Along the top of an insect figure's chassis, one part ties a 6 mm bulkhead to two 5 mm cross plates, carries the removable back cover and stops the wings if a drive rod is ever off. Measured backward from the bulkhead's middle plane, the cross plates' middles lie at 100.5 and 223.5 mm, each with an upright tab 16 mm wide, and the cover's three M5 screws stand on the centre line at 12, 130 and 200 mm. Two rubber buffers with M6 studs hang underneath at 162 mm, 11 mm to each side, and each may be pressed up with 260 N; 30 figures are built a year.

The worst load is both buffers at once, 520 N midway between the cross plates, which are 123 mm apart. That is 520 x 123 / 4 = 16 N m.

I use a laser-cut strip of S235, 40 mm wide and 6 mm thick. Across the two buffer holes 28 mm of width remains, so the stress is 16,000 / (28 x 6² / 6) = 95 MPa, well under yield. Six millimetres also gives the M6 studs and M5 screws as much thread as their own diameter.

A tab 16 mm wide at the front plugs into the bulkhead. The first cross plate's tab comes up through a closed slot and the second's through an open notch at the rear end, where the bar stops flush with the plate. The four pieces hold each other in place until they are welded.

The part in build123d (millimetres):

```python
"""Back bar. y runs backward, with the bulkhead's middle plane at y = -175; z = 0 is the middle of the bar's thickness."""

from build123d import *

HATCH_SCREWS = (-163, -45, 25)
PLATE_T = 6
YOKE_T = 5
TAB = 8
TAB_PLAY = 0.2
MOTOR_BULKHEAD_Y = -175
BAR_WIDTH = 40
BUFFER_X = 11
END_GAP = 4
WING_HUB_Y = -13
WING_HUB_LENGTH = 110
LEVER_T = 8
LEVER_BOSS = [(2, 18), (LEVER_T, 14), (3, 13)]  # flange, spigot, and the nose that lets the rod end tilt: length, diameter
MALE_END = dict(bore=8, pitch=1.25, ball=15.88, width=12, eye=24, thick=9, reach=42, thread=25)
BALL_WIDTH = MALE_END["width"]
YOKES = [WING_HUB_Y + s * (WING_HUB_LENGTH / 2 + END_GAP + YOKE_T / 2) for s in (-1, 1)]
WING_LEVER_Y = -(BALL_WIDTH + LEVER_T) / 2 - LEVER_BOSS[-1][0]


def tab_slots(spots, width, height):
    with BuildSketch() as slots:
        with Locations(*spots):
            Rectangle(width + TAB_PLAY, height + TAB_PLAY)
    return slots.sketch


BUFFER_SPOTS = [(s * BUFFER_X, WING_LEVER_Y) for s in (1, -1)]
BAR_FROM, BAR_TO = MOTOR_BULKHEAD_Y + PLATE_T / 2, YOKES[1] + YOKE_T / 2

with BuildPart() as bar:
    with BuildSketch():
        with Locations((0, BAR_FROM)):
            Rectangle(BAR_WIDTH, BAR_TO - BAR_FROM, align=(Align.CENTER, Align.MIN))
        with Locations((0, MOTOR_BULKHEAD_Y)):
            Rectangle(2 * TAB, PLATE_T)
        add(tab_slots([(0, y) for y in YOKES], 2 * TAB, YOKE_T), mode=Mode.SUBTRACT)
        with Locations(*[(0, y) for y in HATCH_SCREWS]):
            Circle(5 / 2, mode=Mode.SUBTRACT)  # M5
        with Locations(*BUFFER_SPOTS):
            Circle(6 / 2, mode=Mode.SUBTRACT)  # M6
    extrude(amount=PLATE_T / 2, both=True)

result = bar.part
```
